The side walls of a fan-cooled mains instrument are built from these frames, stacked two high to fill 92 mm between a top and a bottom shell, and a year's output takes 8,000. From the centre of the outer face, the frame runs 127 mm each way; vertical M5 bolts pass 7.5 mm inside the face at ±94 and pull 6 mm inserts up against the lowest frame; every seam joins by 4 mm pegs, 2.5 high, at the same depth, pointing up at +81 and down at −81; and front and rear plates, 1.9 thick, have inner faces at ±121.35 and edges 3.5 inside the face. Caps above and below bulge 3.5 mm over a 40 mm length at each bolt, 15 mm is free inside, and each frame must pass a quarter of 38 m³/h through at least 600 mm² of openings narrower than 2.5 mm.

Air sets the face. Three rows of four slots, each 32.5 × 1.8 mm, open 702 mm² and stay under the 2.5 mm limit. A shallow flute along each row thins the 3 mm wall to 1.8 at the slots.

I mould it in flame-retardant ABS, drawn square to the wall, so the slots need no slides. The seams do: one slide above and one below form the pegs and holes. Each seam has one peg and one 4.4 mm hole, arranged so that the frame fits either side of the case and either level.

Flanges 2 mm thick and 12 deep carry the clamp load. Two 1.8 mm ribs beside each bolt guide it and hold the flanges apart. The bolt holes are 5.5 mm, smaller than the inserts, so a ledge 0.25 mm wide helps to back them. The wall swells 3.5 mm at each bolt to carry on the line of the caps, and a 3 mm groove at each end takes a plate.

The part in FreeCAD (millimetres):

```python
"""Side frame."""

import math
import FreeCAD as App
import Part
from FreeCAD import Vector

W, D, H = 300, 254, 140
SHELL_H = 24
FRAME_H = H / 2 - SHELL_H
CORNER = 1.5
WALL = 3
RIB = 1.8
BLEND = 0.6
DRAFT = 1
POST = 9  # rim round the front and rear plates
GROOVE = 3
CAP_Y = 94
CAP_WALL = 2
SWELL, SWELL_L = 3.5, 40  # the sides swell at each bolt
VENT_L, VENT_W, VENT_PITCH, VENT_ROW = 32.5, 1.8, 35, 7.5
FLUTE_L, FLUTE_W, FLUTE_DEEP = 147, 3.5, 1.2
FLANGE = 12  # of the side frames
BOLT_X = 142.5
BOLT_HOLE = 6
BOLT_PASS = 5.5
PEG_Y, PEG, PEG_H, PEG_PLAY = 81, 4, 2.5, 0.4


def side_plan(corners, swells, inset=0):
    """A strip of the case's side seen from above; the side lies on x = 0 and swells at each y given.

    The corners run from the +y end of the side round the back to its -y end.
    """
    radius = ((SWELL_L / 4) ** 2 + (SWELL / 2) ** 2) / SWELL
    half = math.asin(SWELL_L / 4 / radius) / 2
    rise, run = radius * (1 - math.cos(half)), radius * math.sin(half)
    points = [Vector(x, y, 0) for x, y in corners]
    edges = [Part.LineSegment(a, b).toShape() for a, b in zip(points, points[1:])]
    last = points[-1]
    for y in swells:
        start = Vector(-inset, y - SWELL_L / 2, 0)
        crest_start = Vector(SWELL / 2 - inset, y - SWELL_L / 4, 0)
        crest_end = Vector(SWELL / 2 - inset, y + SWELL_L / 4, 0)
        end = Vector(-inset, y + SWELL_L / 2, 0)
        edges += [
            Part.LineSegment(last, start).toShape(),
            Part.Arc(start, start + Vector(rise, run, 0), crest_start).toShape(),
            Part.Arc(crest_start, Vector(SWELL - inset, y, 0), crest_end).toShape(),
            Part.Arc(crest_end, end + Vector(rise, -run, 0), end).toShape(),
        ]
        last = end
    edges.append(Part.LineSegment(last, points[0]).toShape())
    return Part.Face(Part.Wire(edges))


def slot(x, z, length, width):
    """The outline of a slot along y, on the plane at x."""
    r, s = width / 2, (length - width) / 2
    a, b = Vector(x, -s, z - r), Vector(x, s, z - r)
    c, d = Vector(x, s, z + r), Vector(x, -s, z + r)
    return Part.Wire([
        Part.LineSegment(a, b).toShape(),
        Part.Arc(b, Vector(x, s + r, z), c).toShape(),
        Part.LineSegment(c, d).toShape(),
        Part.Arc(d, Vector(x, -s - r, z), a).toShape(),
    ])


def frame_form():
    """The outside of a side frame, with the side on x = 0."""
    lean = POST * math.tan(math.radians(DRAFT))
    corners = [(0, D / 2 - lean - CORNER), (-CORNER, D / 2 - lean), (-POST, D / 2), (-FLANGE, D / 2)]
    corners += [(x, -y) for x, y in reversed(corners)]
    plan = side_plan(corners, (-CAP_Y, CAP_Y))
    form = plan.translated(Vector(0, 0, -FRAME_H / 2)).extrude(Vector(0, 0, FRAME_H))
    # a shallow flute along each row of vents
    narrow = 2 * FLUTE_DEEP * math.tan(math.radians(30))
    flutes = [
        Part.makeLoft([slot(0, z, FLUTE_L, FLUTE_W), slot(-FLUTE_DEEP, z, FLUTE_L - narrow, FLUTE_W - narrow)], True, True)
        for z in (-VENT_ROW, 0, VENT_ROW)
    ]
    return form.cut(flutes)


def seam_peg():
    return Part.makeCone(PEG / 2, PEG / 2 - 0.1, PEG_H, Vector(BOLT_X - W / 2, PEG_Y, FRAME_H / 2))


def seam_holes():
    return [
        Part.makeCylinder(d / 2, WALL, Vector(BOLT_X - W / 2, y, FRAME_H / 2 - WALL))
        for y, d in ((-CAP_Y, BOLT_PASS), (CAP_Y, BOLT_PASS), (-PEG_Y, PEG + PEG_PLAY))
    ]


def pocket(y, length, height):
    """A drafted pocket, from the open back of the frame towards the side."""
    wires = []
    for x in (-FLANGE, SWELL):
        inset = (x + FLANGE) * math.tan(math.radians(DRAFT))
        a, b = length / 2 - inset, height / 2 - inset
        wires.append(Part.makePolygon([
            Vector(x, y - a, -b), Vector(x, y + a, -b), Vector(x, y + a, b), Vector(x, y - a, b), Vector(x, y - a, -b),
        ]))
    return Part.makeLoft(wires, True, True)


inside, channel = FRAME_H - 2 * CAP_WALL, BOLT_HOLE + 1
bay = CAP_Y - channel / 2 - RIB
end = D / 2 - WALL - GROOVE - RIB - (CAP_Y + channel / 2 + RIB)

pockets = [pocket(0, 2 * bay, inside)]
for s in (-1, 1):
    pockets.append(pocket(s * CAP_Y, channel, inside))  # two ribs guide each bolt and bear its pull
    pockets.append(pocket(s * (CAP_Y + channel / 2 + RIB + end / 2), end, inside))
    pockets.append(pocket(s * (D / 2 - WALL - GROOVE / 2), GROOVE, 2 * FRAME_H))  # grooves for the plates
plan = side_plan([(-WALL, D), (-3 * FLANGE, D), (-3 * FLANGE, -D), (-WALL, -D)], (-CAP_Y, CAP_Y), WALL)
room = Part.makeCompound(pockets).common(
    plan.translated(Vector(0, 0, -FRAME_H)).extrude(Vector(0, 0, 2 * FRAME_H))
)

# the arcs of a swell run smoothly into each other, so the edges between them stay
joints = [CAP_Y + i * SWELL_L / 4 for i in (-2, -1, 1, 2)]
blends = []
for e in room.Edges:
    c = e.CenterOfMass
    if c.x > -FLANGE + 0.01 and abs(c.y) < D / 2 - WALL - GROOVE - 1:
        if all(abs(abs(c.y) - y) > 0.01 for y in joints):
            blends.append(e)
room = room.makeFillet(BLEND, blends)

frame = frame_form().cut(room)
frame = frame.cut([
    Part.makeBox(FLANGE, 2 * WALL + GROOVE, FRAME_H, Vector(-POST - FLANGE, y - WALL - GROOVE / 2, -FRAME_H / 2))
    for y in (-D / 2, D / 2)
])
frame = frame.cut([
    Part.makeBox(WALL, VENT_L, VENT_W, Vector(-WALL, i * VENT_PITCH - VENT_L / 2, j * VENT_ROW - VENT_W / 2))
    for i in (-1.5, -0.5, 0.5, 1.5)
    for j in (-1, 0, 1)
])
for turn in (0, 180):  # each seam has a peg and a socket, so that any two pieces stack
    frame = frame.cut([hole.rotated(Vector(), Vector(1, 0, 0), turn) for hole in seam_holes()])
    frame = frame.fuse(seam_peg().rotated(Vector(), Vector(1, 0, 0), turn))

result = frame.removeSplitter()
Part.show(result)
```
